Two brush drives, two arm joints and the water outlet of a roof washing robot share one carrier, ten a year, above wet glass and inside a cover 548 mm wide and 132 mm deep. Taking x across and y rearward from the point midway between the brush axes, these stand at x ±224, each in a housing with a 45 mm spigot and four M6 screws on a 65 mm circle, at 45° to x and y; the arm joints take M6 screws at x ±114 and ±166, y 27.2. A water block has M6 screws at x ±7 and nozzles needing 14 mm holes at x ±25, all at y −37.5, and a cable box has M4 screws at x −91 and −61, y −26. A brush that hits a kerb pushes rearward with up to 1300 N, about 34 mm below the carrier. The water block also carries the tow eye, which is pulled forward with up to 600 N, 60 mm above the carrier.

Everything bolts to one flat face, so the brush axes stay parallel without adjustment. The kerb load decides the rest. It acts 84 mm outside the arm joint and 34 mm below the plate, so it twists the carrier with 1300 × 0.034 = 44 N m on top of bending it. The tow eye's 600 × 0.060 = 36 N m parts between the two arm joints, so it twists each side with only 18 N m.

I make it a channel of 4 mm 5052-H32, 536 mm long and 116 mm wide, with 22 mm flanges turned up at front and rear. The flanges run the whole length, past the brush housings, because the twist has to travel from there to the arm joints. I estimate about 165 MPa at 1300 N against a proof stress of typically 190 but only 160 guaranteed. A sheet at that minimum misses by 5 MPa, and a load test proves only the sheet it is done on. So the sheet must come with a certificate that shows at least 180 MPa before the part is made, and a load test must still confirm the estimate. The same test must pull the tow eye with 600 N, as I have not worked out the stress round the water block's two screws. If the tested sheet's certificate shows more than 180 MPa, both test loads must rise in proportion, so that the result also holds for a later sheet at 180.

Laser cutting puts all holes in place at once, and two bends finish it. The spigots have 0.2 mm of play.

The part in FreeCAD (millimetres):

```python
"""Head base. The point midway between the brush axes lies at x = 0, y = -316, and the underside at z = 100; +x is the robot's left, +y its rear."""

import math
import FreeCAD as App
import Part
from FreeCAD import Vector


def sin(degrees):
    return math.sin(math.radians(degrees))


def cos(degrees):
    return math.cos(math.radians(degrees))


SIDES = (1, -1)  # left, right
PLATE_R = 4
CLEAR = {3: 3.4, 4: 4.5, 5: 5.5, 6: 6.6, 8: 9, 10: 11, 16: 17.5}  # clearance holes
CUT_PLAY = 0.2  # of a tab, pilot or shaft in a laser-cut opening
ARM_X, ARM_L, ARM_ANGLE = 140, 254, 32
PIVOT_Y = -84
LINK_SPAN, LINK_TILT = 52, 24  # from an arm joint's upper pin to its lower one: distance, and degrees rearward from straight down
LINK_BACK = LINK_SPAN * sin(LINK_TILT)
KNUCKLE_Y = PIVOT_Y - ARM_L * cos(ARM_ANGLE)
BRUSH_X, BRUSH_Y = 224, -316
HOUSING_SPIGOT = 45
BRUSH_GEAR_PCD = 65  # worm reducer NMRV 030
BASE_Z, BASE_T, BASE_X, BASE_W, BASE_FLANGE = 104, 4, 268, 116, 22
FORK_SCREWS = 52
FORK_Y = KNUCKLE_Y + LINK_BACK / 2
MANIFOLD_Y = -366
MANIFOLD_T = 25
NOZZLE_X = 25
MANIFOLD_SCREW_X = 7
JUNCTION_AT, JUNCTION_SCREWS = (-76, -342), 30
UNDER_BASE = BASE_Z - BASE_T


def trough(width, z, r):
    """A block as long as the base and as high as its flanges, from z up, with its long lower edges rounded."""
    block = Part.makeBox(2 * BASE_X, width, BASE_FLANGE, Vector(-BASE_X, BRUSH_Y - width / 2, z))
    edges = [e for e in block.Edges
             if abs(e.CenterOfMass.x) < 1e-6 and abs(e.CenterOfMass.z - z) < 1e-6]
    return block.makeFillet(r, edges)


def drill(places, d, depth):
    """Holes up from each place on the underside."""
    return [Part.makeCylinder(d / 2, depth, p) for p in places]


BRUSH_SEATS = [Vector(s * BRUSH_X, BRUSH_Y, UNDER_BASE) for s in SIDES]
GEAR_SCREWS = [p + Vector(a * BRUSH_GEAR_PCD / 2 * cos(45), b * BRUSH_GEAR_PCD / 2 * sin(45), 0)
               for p in BRUSH_SEATS for a in SIDES for b in SIDES]
FORK_BOLTS = [Vector(s * ARM_X + t * FORK_SCREWS / 2, FORK_Y, UNDER_BASE) for s in SIDES for t in SIDES]
MANIFOLD_MID = MANIFOLD_Y + MANIFOLD_T / 2
NOZZLES = [Vector(s * NOZZLE_X, MANIFOLD_MID, UNDER_BASE) for s in SIDES]
MANIFOLD_SCREWS = [Vector(s * MANIFOLD_SCREW_X, MANIFOLD_MID, UNDER_BASE) for s in SIDES]
JUNCTION_HOLES = [Vector(JUNCTION_AT[0] + s * JUNCTION_SCREWS / 2, JUNCTION_AT[1], UNDER_BASE) for s in SIDES]

base = trough(BASE_W, UNDER_BASE, PLATE_R + BASE_T).cut(trough(BASE_W - 2 * BASE_T, BASE_Z, PLATE_R))
holes = drill(BRUSH_SEATS, HOUSING_SPIGOT + CUT_PLAY, BASE_T)
holes += drill(GEAR_SCREWS + FORK_BOLTS + MANIFOLD_SCREWS, CLEAR[6], BASE_T)
holes += drill(NOZZLES, 14, BASE_T)
holes += drill(JUNCTION_HOLES, CLEAR[4], BASE_T)

result = base.cut(holes)
Part.show(result)
```
